A cable chain, 36 mm square, loops round the robot's waist inside a ring-shaped steel trough. Its upper run sags unless something carries it, and that is your part. Take the waist axis as datum, with angles from the +x axis.

The trough's mild-steel walls are 1.9 mm thick; their guiding faces lie at radii of 97 and 140 mm. The carrying surface belongs 178 mm above the trough's underside. The chain's moving bend works on the other side of the ring, so the flat support must stay outside 60° to 280°. A sloping lead-on may reach 7° further. Links slide on and off at both ends and must not catch.

Two M6 cap screws below, at x 88.8, y 80.9 and x 101.0, y 70.6, are driven from above once your part is in place. The load is the chain and its cables, and the trough's inner wall: a ring 178 mm high that weighs 1.6 kg and is welded to your part alone. We need 300 a year.

The part is a flat sector with two bent ends, so I cut it by laser from 1.9 mm DC01 and fold it. That matches the walls in thickness and steel, so it can be welded between them and plated with them. The inner wall hangs on the shelf alone. Its 16 N act at the waist axis, 140 mm from the outer seam, and bend the sheet with 2.2 N m. Even if only 100 mm of the sheet's width took that, the stress would be 37 MPa, against a yield of at least 140 MPa for DC01.

The sector runs from -74° to 52°, which keeps it clear of the moving bend. Its edges lie at radii of 97.2 and 139.8 mm, leaving a 0.2 mm seam at each wall.

At each end a tongue 38 mm wide, just over the chain's width, slopes down at 20° for 16 mm. Its tip lies about 5.5 mm below the shelf, so a sagging link meets a slope and not an edge. The tongues are straight and narrower than the trough, so they bend on a plain brake without touching the curved walls.

Two 12 mm holes stand over the screws. They pass a 10 mm M6 head as well as its key.

CAD program (OpenSCAD, mm):

```openscad
// Trough shelf. Origin on the waist axis, level with the flat part's underside, which lies 176.1 above the trough's underside.

$fn = 360;
eps = 0.01;

SHEET = 1.9;
CHAIN_R = 119;
CHAIN_ENDS_AT = 50;
CHAIN_SCREWS_X = [-16, -32];
TROUGH_R = [CHAIN_R - 22, CHAIN_R + 21];
SEAM_GAP = 0.2;
SHELF_MIDDLE = -11;
SHELF_HALF = 63;
// a tongue at each of its ends leads the links on
RAMP_W = 38;
RAMP_L = 16;
RAMP_ANGLE = 20;
RAMP_ROOT = 5;
DRIVER_D = 12;
BEND_R = 2;
RAMP_R = (TROUGH_R[0] + TROUGH_R[1]) / 2 - 1;

function polar(r, angle) = r * [cos(angle), sin(angle)];

// The room between two angles about the origin.
module wedge(start, end, reach = 400) {
    polygon([[0, 0], for (k = [0:4]) polar(reach, start + (end - start) * k / 4)]);
}

// The shelf between its ramps, with two holes over the screws of the chain's foot.
module shelf_sketch() {
    difference() {
        intersection() {
            circle(TROUGH_R[1] - SEAM_GAP);
            wedge(SHELF_MIDDLE - SHELF_HALF, SHELF_MIDDLE + SHELF_HALF);
        }
        circle(TROUGH_R[0] + SEAM_GAP);
        for (x = CHAIN_SCREWS_X)
            rotate(CHAIN_ENDS_AT) translate([CHAIN_R, x]) circle(d = DRIVER_D);
    }
}

// The side of a sheet that runs along x to its root, and is bent downward there. The length is the underside's.
module bent_strip(root, length, angle) {
    centre = [root - BEND_R * tan(angle / 2), -BEND_R];
    tip = [root, 0] + polar(length, -angle);
    steps = 5;
    polygon([
        [-eps, 0], // reaches into the shelf
        for (k = [0:steps]) centre + polar(BEND_R, 90 - angle * k / steps),
        tip,
        tip + polar(SHEET, 90 - angle),
        for (k = [steps:-1:0]) centre + polar(BEND_R + SHEET, 90 - angle * k / steps),
        [-eps, SHEET]
    ]);
}

union() {
    linear_extrude(SHEET) shelf_sketch();
    for (side = [1, -1])
        rotate(SHELF_MIDDLE + side * SHELF_HALF)
            translate([RAMP_R, 0, 0])
                rotate(side * 90)
                    rotate([90, 0, 0])
                        linear_extrude(RAMP_W, center = true)
                            bent_strip(RAMP_ROOT, RAMP_L, RAMP_ANGLE);
}
```
